Two short braces tie the legs of a sheet-squaring table together across its width, close to the floor. The legs are square steel tubes of 50 mm, 990 mm apart from axis to axis, and the brace runs level between them with its middle 120 mm above the floor. It keeps the legs from spreading, and sooner or later someone will stand on it with 1 kN in the middle. The table is used indoors and never moved once anchored. The shop needs 80 of these a year.

Between the legs' faces there are 990 − 50 = 940 mm, and that is the brace's length, sawn square at both ends. I give it the same outer size as the legs, 50 × 50 mm, so the faces lie flush. It is welded on all round, and the upright welds fill the hollows at the legs' rounded corners.

Standing on it is the worst load. Taken as a bar resting freely on its ends, 1 kN in the middle gives 1,000 × 940 / 4 = 235 N m. A wall of 4 mm keeps that to about 24 MPa, far below what S235 bears, and a wall like that is easy to weld without burning through.

Once both ends are closed, the air inside has nowhere to go. A 5 mm hole in the middle of the underside lets it out during welding, and there it neither shows nor collects dirt.

The model, in build123d:

```python
"""Short brace."""

import math
from collections import namedtuple
from functools import cache
from types import SimpleNamespace as Sizes
from build123d import *

TABLE = Sizes(at=(2745, -925), yaw=-3, legs=(990, 1300), tube=50, wall=4, r=6, foot=160, foot_holes=116, brace_z=120, height=652, rise=17, fall=5, overhang=45)
Z = Vector(0, 0, 1)
CUT = Mode.SUBTRACT
Holes = namedtuple("Holes", "kind spots along d depth tap thread pitch", defaults=(0, 0, 0))


def drilled(spots, along, d, depth):
    return Holes("drill", list(spots), along, d, depth)


def drill(*patterns):
    """Cuts each pattern of holes; a drilled hole ends in the drill's point."""
    for holes in (holes for holes in patterns if holes.spots):
        r, mouth = holes.d / 2, holes.tap / 2
        point = [(r, holes.depth), (0, holes.depth + (0 if holes.kind == "flat" else r / math.tan(math.radians(59))))]
        upper = {"tap": [(mouth, 0), (mouth, holes.thread), (r, holes.thread)], "sink": [(mouth, 0), (r, mouth - r)]}
        upper["ream"] = upper["tap"] if holes.thread < holes.depth else [(mouth, 0), (mouth, holes.depth)]
        with Locations(*(Plane(spot, z_dir=holes.along) for spot in holes.spots)):
            add(turned((0, 0), *upper.get(holes.kind, [(r, 0)]), *point), mode=CUT)


def turn(profile, plane=Plane.XY, mode=Mode.ADD):
    """Revolves a profile of (radius, height) about the plane's normal."""
    with BuildSketch(Plane(plane.origin, plane.x_dir, -plane.y_dir)) as half:
        Polygon(*profile, align=None)
    revolve(half.sketch, Axis(plane.origin, plane.z_dir), mode=mode)


@cache
def turned(*profile):
    with BuildPart() as piece:
        turn(profile)
    return piece.part


Bar = namedtuple("Bar", "kind w h length wall r", defaults=(0, 0))


def sawn(bar, *patterns):
    """A length of stock along x, its middle at the origin; w lies along y. An angle has its corner on the axis."""
    w, h, wall = bar.w, bar.h, bar.wall
    with BuildPart() as piece:
        with BuildSketch(Plane.YZ):
            if bar.kind == "rect":
                Rectangle(w, h)
            elif bar.kind == "angle":
                Polygon((0, 0), (w, 0), (w, wall), (wall, wall), (wall, h), (0, h), align=None)
            elif bar.kind == "tube":
                Circle(w / 2)
                Circle(w / 2 - wall, mode=CUT)
            else:
                RectangleRounded(w, h, bar.r)
                RectangleRounded(w - 2 * wall, h - 2 * wall, bar.r - wall, mode=CUT) if bar.r > wall else Rectangle(w - 2 * wall, h - 2 * wall, mode=CUT)
        extrude(amount=bar.length / 2, both=True)
        drill(*patterns)
    return piece.part


def vent(bar):
    """Lets the air out of a tube that is welded shut."""
    return drilled([(0, 0, -bar.h / 2)], Z, 5, bar.wall + 1)


BRACE_BARS = [Bar("box", TABLE.tube, TABLE.tube, legs - TABLE.tube, TABLE.wall, TABLE.r) for legs in TABLE.legs]

result = sawn(BRACE_BARS[0], vent(BRACE_BARS[0]))
```
